An underwater drone carries its thrusters in pairs, in flooded pods beside the hull. This is the lower shell of a right-handed pod. Datum: pod centre, x aft, y toward the hull, z up, in mm.

Requirements:
- Meets the upper shell at z -33 on an ellipse of 192 x 114, scaled by 101, 99, 99, 94, 100 and 103 per cent every 30 degrees from x toward y, repeating.
- Two 3.5 x 25 screws from below, at (33, 37) and (-33, -37), thread into the upper shell.
- A metal bracket lies inside, underside z -35.5, x 18 to 40, running out along y. It has 3.2 mm locating holes at (29, 62) and (29, 90).
- The arm round it enters a hull window at x 28.5: 28 wide, 4.9 below the joint, ending at y 101.
- Two ducts, 65.8 tapering to 63.5, run down from (67, 16, 0) and (-67, -16, 0) along (∓0.586, ∓0.586, -0.559) and open through the skin. They need support until bolted to the bracket.
- Stay above z -83, the vehicle's belly.
- Sea water; 2,000 a year.

The bracket takes the thrust, so this shell only has to fair, locate and hold things during assembly. Moulded PC-ABS with a 2.3 mm wall does that.

With the joint at the widest outline, the whole bowl draws straight out of its mould. It is 33 mm deep. Two stretches of lip, about 1 mm thick and 2 mm high, line up the upper shell.

The screw bosses end at different heights. One stops at z -35.5 because the bracket lies on it, and the other reaches the joint at z -33. Their heads sit in wells from below. Two 2.9 mm pegs enter the bracket's holes and place the shell along the arm.

Under each duct stands a rib 30 mm wide and 1.4 mm thick, cut to the duct's round with 0.1 mm of room. The thruster lies in it while its bolts go in. The outlets clear the ducts by 0.5 mm, but the ribs leave only 0.1 mm. A duct that thrust moves further than that toward its rib leans on the shell; away from the rib it has the outlet's room.

The model, in CadQuery:

```python
"""Pod bottom."""

import math
import cadquery as cq

UP = (0, 0, 1)
DOWN = (0, 0, -1)
AFT = (1, 0, 0)
SIDES = (-1, 1)
DRAFT = 0.7
SCREW_HOLE = 3.9
SCREW_WELL = 7.6
POD_ELLIPSE, POD_KEEL = (96, 57), -66
POD_SPLIT = -33  # a seam round the girth lets both halves leave their moulds
POD_GIRTH = (101, 99, 99, 94, 100, 103)
POD_BILGE, POD_BOTTOM = (65, 71, 58, 61, 74, 62), (94, 96, 64, 46, 48, 69)
POD_WALL, POD_SCREW, LIP_HEIGHT, LIP_START = 2.3, (33, 37), 2, 56
ROOT_X, ROOT_WIDTH, ROOT_DEPTH, ROOT_END = 28.5, 28, 4.9, 101
DUCT_SADDLE, DUCT_SADDLE_AT = (30, 1.4, 4), 42  # width, thickness and depth of the rib that a duct lies in
INLET, DUCT_TOE, DUCT_RISE = (67, 16, 0), 45, 34
DUCT_PARTING = 31
DUCT_END = 124
DUCT_D = 65.8
OUTLET_GAP = 0.5
BRACKET_LEG = 18.2
BRACKET_WIDTH = 21.6
BRACKET_UNDER = POD_SPLIT - 2.5
BRACKET_MIDDLE = BRACKET_LEG + BRACKET_WIDTH / 2
BRACKET_PEGS = (62, 90)
PEG_D = 3


def slope(degrees):
    return math.tan(math.radians(degrees))


def peg(at, d, length, way=UP, draft=DRAFT):
    """A round core pin or boss: d across at its start, and wider along its way by the draft."""
    return cq.Solid.makeCone(d / 2, d / 2 + length * slope(draft), length, cq.Vector(at), cq.Vector(way))


def bar(plane, width, height, length, draft=DRAFT):
    """A rib, pad or slot: width by height on the plane, and wider along its normal by the draft."""
    more = 2 * length * slope(draft)
    return (
        cq.Workplane(plane)
        .rect(width, height)
        .workplane(offset=length)
        .rect(width + more, height + more)
        .loft(ruled=True)
    )


def duct_plane(which=1):
    """A grille's face on its pod, z out of the inlet and y upward. which: 1 the outer duct, -1 the inner."""
    toe, rise = math.radians(DUCT_TOE), math.radians(DUCT_RISE)
    out = cq.Vector(which * math.cos(toe) * math.cos(rise), which * math.sin(toe) * math.cos(rise), math.sin(rise))
    return cq.Plane(origin=(which * INLET[0], which * INLET[1], INLET[2]), xDir=cq.Vector(UP).cross(out), normal=out)


def round_pod(row, angle):
    """A row's value in any direction, as a share of one."""
    return sum(v * (1 + 2 * math.cos(2 * a) + 2 * math.cos(4 * a) + math.cos(6 * a)) for k, v in enumerate(row) for a in [angle - k * math.pi / 6]) / 600


def pod_ring(t, under=0):
    """A level outline of the pod's lower half; t runs from 0 at the girth to 1 at the keel."""
    height = POD_KEEL - POD_SPLIT
    share = [math.comb(4, k) * t ** k * (1 - t) ** (4 - k) for k in range(5)]
    z = POD_SPLIT + (height + under) * (0.35 * share[1] + 0.75 * share[2] + share[3] + share[4])
    points = []
    for k in range(36):
        a = math.radians(10 * k + 20)
        r = round_pod(POD_GIRTH, a) * (share[0] + share[1] * (1 - abs(height) / 3000)) + share[2] * round_pod(POD_BILGE, a) + share[3] * round_pod(POD_BOTTOM, a)
        # the last share closes the keel and adds nothing to the radius
        points.append(cq.Vector((POD_ELLIPSE[0] - under) * r * math.cos(a), (POD_ELLIPSE[1] - under) * r * math.sin(a), z))
    return cq.Wire.assembleEdges([cq.Edge.makeSpline(points, periodic=True, parameters=list(range(37)))])


def pod_skin(under=0):
    """Half a pod's body, so far under the outside."""
    return cq.Workplane(obj=cq.Solid.makeLoft([pod_ring(0.97 * k / 12, under) for k in range(13)]))


def pod_lip(inner, outer, height, start):
    """The two stretches of lip that locate the halves, between two depths under the outside."""
    ring = cq.Solid.extrudeLinear(pod_ring(0, outer), [pod_ring(0, inner)], cq.Vector(0, 0, height))
    reach = cq.Workplane("XY", origin=(start, -70, POD_SPLIT - 1)).box(100 - start, 128 - start, 6, centered=False)
    stretch = cq.Workplane(obj=ring).intersect(reach)
    return [stretch, stretch.rotate((0, 0, 0), (0, 0, 1), 180)]


def pod_root(under=0):
    """The faired root that reaches from the pod into the hull."""
    half, bottom = ROOT_WIDTH / 2 - under, ROOT_DEPTH - under
    foot = half - bottom * slope(2)
    start = 42 - under
    root = (
        cq.Workplane("XZ", origin=(ROOT_X, start, POD_SPLIT))
        .polyline([(half, 0), (-half, 0), (-foot, -bottom), (foot, -bottom)])
        .close()
        .extrude(-(ROOT_END + 3 - start))
        .edges("|Y and <Z")
        .fillet(3 - under)
    )
    end = cq.Plane(origin=(ROOT_X, ROOT_END, POD_SPLIT), xDir=AFT, normal=(0, 1, -slope(2)))
    return root.cut(cq.Workplane(end).rect(60, 60).extrude(9))


def duct_cone(face, more=0, start=DUCT_PARTING):
    """The outside of a duct from start to the outlet, behind its grille's face."""
    d = DUCT_D + 2 * more - 2 * (start - DUCT_PARTING) * slope(DRAFT)
    return peg(face.toWorldCoords((0, 0, -start)), d, DUCT_END - start, face.zDir * -1, -DRAFT)


def pod_outlets():
    return [duct_cone(duct_plane(which), OUTLET_GAP, 50) for which in SIDES]


def pod_screws():
    """Where the two screws stand, and the height of the seat in the pod bottom; the bracket lies on the first."""
    x, y = POD_SCREW
    return [(x, y, BRACKET_UNDER), (-x, -y, POD_SPLIT)]


def pod_wells():
    wells = []
    for x, y, z in pod_screws():
        wells.append(peg((x, y, z - 2.2), SCREW_WELL - 0.4, 32, DOWN))
        wells.append(peg((x, y, z + 1), SCREW_HOLE, 4, DOWN))
    return wells


def duct_saddles():
    """A rib under each duct, which lies in it until its fin is bolted."""
    width, thick, depth = DUCT_SADDLE
    saddles = []
    for face in map(duct_plane, SIDES):
        at = face.toWorldCoords((0, depth - DUCT_D / 2, -DUCT_SADDLE_AT))
        rib = bar(cq.Plane(origin=at, xDir=face.xDir, normal=DOWN), width, thick, 25, draft=0.5)
        saddles.append(rib.cut(duct_cone(face, 0.1)))
    return saddles


def pod_outside():
    return pod_skin().union(pod_root())


def pod_room():
    room = pod_skin(POD_WALL).union(pod_root(POD_WALL))
    for seat in pod_screws():
        room = room.cut(peg(seat, 10.6, 32, DOWN))
    for y in BRACKET_PEGS:
        room = room.cut(peg((BRACKET_MIDDLE, y, POD_SPLIT - 0.3), PEG_D - 0.1, 3, DOWN))
    for saddle in duct_saddles():
        room = room.cut(saddle)
    return room


def bottom_lips():
    return pod_lip(POD_WALL - 0.08, 1.25, LIP_HEIGHT, LIP_START)


def make_pod_bottom():
    shell = pod_outside().cut(pod_room())
    for lip in bottom_lips():
        shell = shell.union(lip)
    for tool in pod_outlets() + pod_wells():
        shell = shell.cut(tool)
    return shell


result = make_pod_bottom()
```
